- Carries a fifth wheel hitch across a pickup's bed. Two per kit, 2,000 a year.
- Lies in two U-shaped saddles, 158.8 mm long, with a 66 mm gap and 10.7 mm inside bends. Heights are from their floor, lengths from the rail's middle.
- Saddle centres are at ±282.6 mm on one truck and ±381 mm on another. Their spacing may be 3 mm out.
- Two 15.9 mm pins cross each saddle, 25.4 mm up and 57.15 mm either side of its centre.
- The hitch needs slots of 44.5 x 13 mm in the top, at ±127, ±260.35 and ±368.3 mm. Under each, a 12.7 mm pin crosses 14.3 mm below the top, and must clear saddle cheeks 42.15 mm high.
- Worst load, shared by two hitch feet: 25.8 kN down with 13.4 kN forward. It can also lift with 5.8 kN.
- Rain and road salt.

The hitch pins set the height. A 14 mm hole just above the 42.15 mm cheeks, with its centre 14.3 mm below the top, needs 63.5 mm. That is a stock square tube, so I take it in S355 with a 6.35 mm wall, sawn to 939.8 mm and powder coated.

On the wider truck, with the hitch on the inner slots, the feet stand 254 mm inside the saddles' centres. The moments are 3.3 kN·m down and 1.7 kN·m forward, and together they give about 300 MPa at a slot, against 355 MPa.

The pin holes are 17 mm wide. At one end the inner and tip holes are round and locate the rail. At the other end they are obround with 8 mm of travel, which covers the 3 mm error. The middle holes, at ±332 mm, have 24 mm of travel at both ends, because the two trucks put that pin at 339.75 and about 323.9 mm. Slot corners have a 2.5 mm radius for the end mill.

The model, in CadQuery:

```python
"""Rail, lying along Y. The origin is at the tube's centre, 31.75 mm above the saddles' floor."""

import cadquery as cq

TUBE, WALL, TUBE_R = 63.5, 6.35, 9.5
PUCK_Y = 565.2  # between the saddles' centres on the narrower truck
RAIL_L = 939.8
SLOT_SPANS = (254, 520.7, 736.6)
SLOT_L, SLOT_W = 44.5, 13
SLOT_R = 2.5  # end mill's corner
HITCH_HOLE, HITCH_HOLE_DOWN = 14, 14.3
PIN_HOLE, PIN_HOLE_UP, PIN_PITCH = 17, 25.4, 114.3
TIP_Y = 438  # spare hole, for trucks with wider saddle spacing
FLOAT = 8  # travel in the obround holes of the far end
MIDDLE_Y, MIDDLE_FLOAT = 332, 24  # long obround that serves both saddle spacings
INNER_Y = (PUCK_Y - PIN_PITCH) / 2
SLOT_YS = sorted(side * span / 2 for span in SLOT_SPANS for side in (-1, 1))
ROUND_YS = (-TIP_Y, -INNER_Y)
OBROUNDS = ((-MIDDLE_Y, MIDDLE_FLOAT), (INNER_Y, FLOAT), (MIDDLE_Y, MIDDLE_FLOAT), (TIP_Y, FLOAT))


def square_tube(length):
    bore = TUBE - 2 * WALL
    outer = cq.Workplane("XY").box(TUBE, length, TUBE).edges("|Y").fillet(TUBE_R)
    inner = cq.Workplane("XY").box(bore, length, bore).edges("|Y").fillet(TUBE_R - WALL)
    return outer.cut(inner)


slots = (
    cq.Workplane("XY", origin=(0, 0, TUBE / 2 - WALL))
    .pushPoints([(0, y) for y in SLOT_YS])
    .rect(SLOT_W, SLOT_L)
    .extrude(WALL)
    .edges("|Z")
    .fillet(SLOT_R)
)
hitch_holes = (
    cq.Workplane("YZ")
    .pushPoints([(y, TUBE / 2 - HITCH_HOLE_DOWN) for y in SLOT_YS])
    .circle(HITCH_HOLE / 2)
    .extrude(TUBE / 2, both=True)
)
pin_holes = (
    cq.Workplane("YZ")
    .pushPoints([(y, PIN_HOLE_UP - TUBE / 2) for y in ROUND_YS])
    .circle(PIN_HOLE / 2)
    .extrude(TUBE / 2, both=True)
)

rail = square_tube(RAIL_L).cut(slots).cut(hitch_holes).cut(pin_holes)
for y, travel in OBROUNDS:
    obround = (
        cq.Workplane("YZ")
        .center(y, PIN_HOLE_UP - TUBE / 2)
        .slot2D(travel + PIN_HOLE, PIN_HOLE)
        .extrude(TUBE / 2, both=True)
    )
    rail = rail.cut(obround)

result = rail
```
